- Four are needed a year, two for each combat robot.
- The guard stands on the outer face of a tower that carries one end of the arm shaft. It shields the chain beside it from blows and from the floor when the robot lies on its back, with up to 132 N of its weight.
- Datum: shaft axis. The journal is 15 mm across.
- The chain, on its sprocket, reaches 33.4 mm from the axis.
- The shaft lies in a saddle that is open above, in a tower notch 20 mm wide and 11 mm deep. Shaft and saddle must not jump out, upward or sideways.
- Shims lift the shaft by up to 2 mm as the chain wears.
- The tower has M5 threads 17 mm to each side and 8.5 mm below the axis.
- Sprockets and arm plates are already welded to the shaft, on both sides of the tower.

With pieces welded on both sides, no closed ring can get onto the shaft. The guard therefore has a slot, 15.4 mm wide and open below, and drops over the journal from above. The closed end of the slot then holds the shaft down with 0.2 mm of play.

The slot is narrower than the notch, so the plate covers 2.3 mm of the saddle on each side and keeps it in.

The ring has a radius of 34.5 mm and stands 1.1 mm higher than the chain. Its rim is 4 mm wide, on two spokes of 4.5 mm. The windows between them save mass, and the foot is 46 mm wide.

The screw holes are upright slots with 2 mm of travel, so the guard rises with the shaft when shims are added. Against an upward pull, only the grip of the two screws keeps the play at 0.2 mm: a blow that overcomes it can lift guard and shaft by about 2 mm more, until the slots end. That is too little for the shaft to leave its saddle. A flat shape in 4.76 mm aluminium needs only the laser, tumbling and anodising.

CAD program (build123d, mm):

```python
"""Chain guard. Stands higher than the chains, and keeps the arm shaft in its saddle; its slots follow the shims."""

import math
from build123d import *

THREE_SIXTEENTHS = 4.76
CLEAR = {3: 3.4, 4: 4.5, 5: 5.5, 6: 6.6}
JOURNAL_D = 15
TAKE_UP = 2  # further shims under the saddles lift the shaft by up to this, and take up 1.4% of stretch in the chains
GUARD_T, GUARD_R, GUARD_RIM, GUARD_HUB, GUARD_SPOKE, GUARD_SPOKES = THREE_SIXTEENTHS, 34.5, 4, 12, 4.5, (62, 118)
GUARD_SCREWS = [(-17, -8.5), (17, -8.5)]
GUARD_FOOT = [(-23, -16.5, 5), (23, -16.5, 5), (23, 2, 6), (44, 19), (44, 44), (-44, 44), (-44, 19), (-23, 2, 6)]
GUARD_WINDOW_FLOOR = [(0, -9), (40, 22.5), (40, 44), (-40, 44), (-40, 22.5)]


def shifted(points, by):
    return [(x + by[0], y + by[1]) for x, y in points]


def outline(corners):
    """A closed outline; a corner's third number is its radius."""
    with BuildSketch() as sketch:
        Polygon(*[c[:2] for c in corners], align=None)
        for x, y, r in (c for c in corners if len(c) == 3):
            fillet(sketch.vertices().sort_by_distance((x, y, 0))[0], r)
    return sketch.sketch


def guard_blank():
    with BuildSketch() as windows:
        Circle(GUARD_R - GUARD_RIM)
        add(outline(GUARD_WINDOW_FLOOR), mode=Mode.INTERSECT)
        Circle(GUARD_HUB, mode=Mode.SUBTRACT)
        for angle in GUARD_SPOKES:
            Rectangle(2 * GUARD_R, GUARD_SPOKE, rotation=angle, mode=Mode.SUBTRACT)
        fillet(windows.vertices(), 2.5)
    with BuildSketch() as guard:
        Circle(GUARD_R)
        add(outline(GUARD_FOOT), mode=Mode.INTERSECT)
        fillet([v for v in guard.vertices() if abs(math.hypot(v.X, v.Y) - GUARD_R) < 0.01], 7)
        add(windows.sketch, mode=Mode.SUBTRACT)
        with Locations((0, -GUARD_R / 2)):
            SlotCenterToCenter(GUARD_R, JOURNAL_D + 0.4, rotation=90, mode=Mode.SUBTRACT)
    return guard.sketch


with BuildPart() as guard:
    extrude(guard_blank(), GUARD_T)
    with BuildSketch(), Locations(*shifted(GUARD_SCREWS, (0, -TAKE_UP / 2))):
        SlotCenterToCenter(TAKE_UP, CLEAR[5], rotation=90)
    extrude(amount=GUARD_T, mode=Mode.SUBTRACT)

result = guard.part
```
